- Takes the drive of a robot's last wrist axis from a motor behind the elbow, through a hollow shaft of 12 mm bore, to a bevel gear in the wrist.
- Datum: the rear end of the shaft line.
- 0 to 10 mm: clamp hub of a coupling, 8 mm bore.
- Ball bearings of 8 mm bore and 3.5 mm width start at 21, 306 and 596 mm; one 5 mm wide starts at 887.
- 877 to 887 mm: collar, 8 mm bore, bonded to the shaft. Between it and the gear, the last bearing holds the shaft endwise.
- 892 to 902 mm: bevel gear, 8 mm bore, with a keyway for a 2 x 2 x 8 mm parallel key centred at 896.5. Another gear turns just beyond, so nothing may project from it.
- Torque 1.2 N m at most, both ways; up to 5,500 rpm.
- Oil mist; sealed at the rear.
- 50:1 reduction follows.
- 300 a year.

Every neighbour has an 8 mm bore, so the shaft can be one plain diameter from end to end. I buy hardened bar that is already ground, saw it and face it to 902 mm. Nothing then needs turning along a bar this slender, and the bearings slide along it to their places.

Whirling is the risk, not strength. Over the longest span, about 292 mm, an 8 mm bar on rigid bearings whirls near 11,400 rpm, twice the running speed. But the middle bearings sit in the hollow shaft, which bends too and runs inside a wider one. The three together whirl at about 7,600 rpm, so the true margin is 1.4 times the running speed. Without the middle bearings the bar would whirl at about 1,300.

The only feature is a milled keyseat for the gear, 1.2 mm deep. Even on the 6.8 mm that it leaves, 1.2 N m gives 19 MPa. The shaft winds up by 1.9° under that torque, which is 0.04° after the reducer. Both ends have a 0.4 mm chamfer, so that they enter bearings and hubs without scraping them.

The part in CadQuery (millimetres):

```python
"""Inner shaft."""

import cadquery as cq

KEY_WIDTH, KEY_PROUD = 2, 0.8  # DIN 6885, by shaft: width, and height over the shaft
KEY_LENGTH = 8

FOREARM_LENGTH = 860
LEAD_IN = 0.5
DIAMETER, START, END = 8, -51, 851
SHAFT_EDGE = 0.4
MITRE_NOSE = 19

KEY_AT = MITRE_NOSE - KEY_LENGTH / 2 - LEAD_IN
HUB_HEIGHT = FOREARM_LENGTH - KEY_AT - START

inner = (
    cq.Workplane("XY")
    .circle(DIAMETER / 2)
    .extrude(END - START)
    .edges("%CIRCLE")
    .chamfer(SHAFT_EDGE)
)

# The floor of a keyseat on +x of a shaft.
key_floor = DIAMETER / 2 + KEY_PROUD - KEY_WIDTH
keyseat = (
    cq.Workplane("YZ", origin=(key_floor, 0, HUB_HEIGHT))
    .slot2D(KEY_LENGTH, KEY_WIDTH, 90)
    .extrude(DIAMETER)
)

result = inner.cut(keyseat)
```
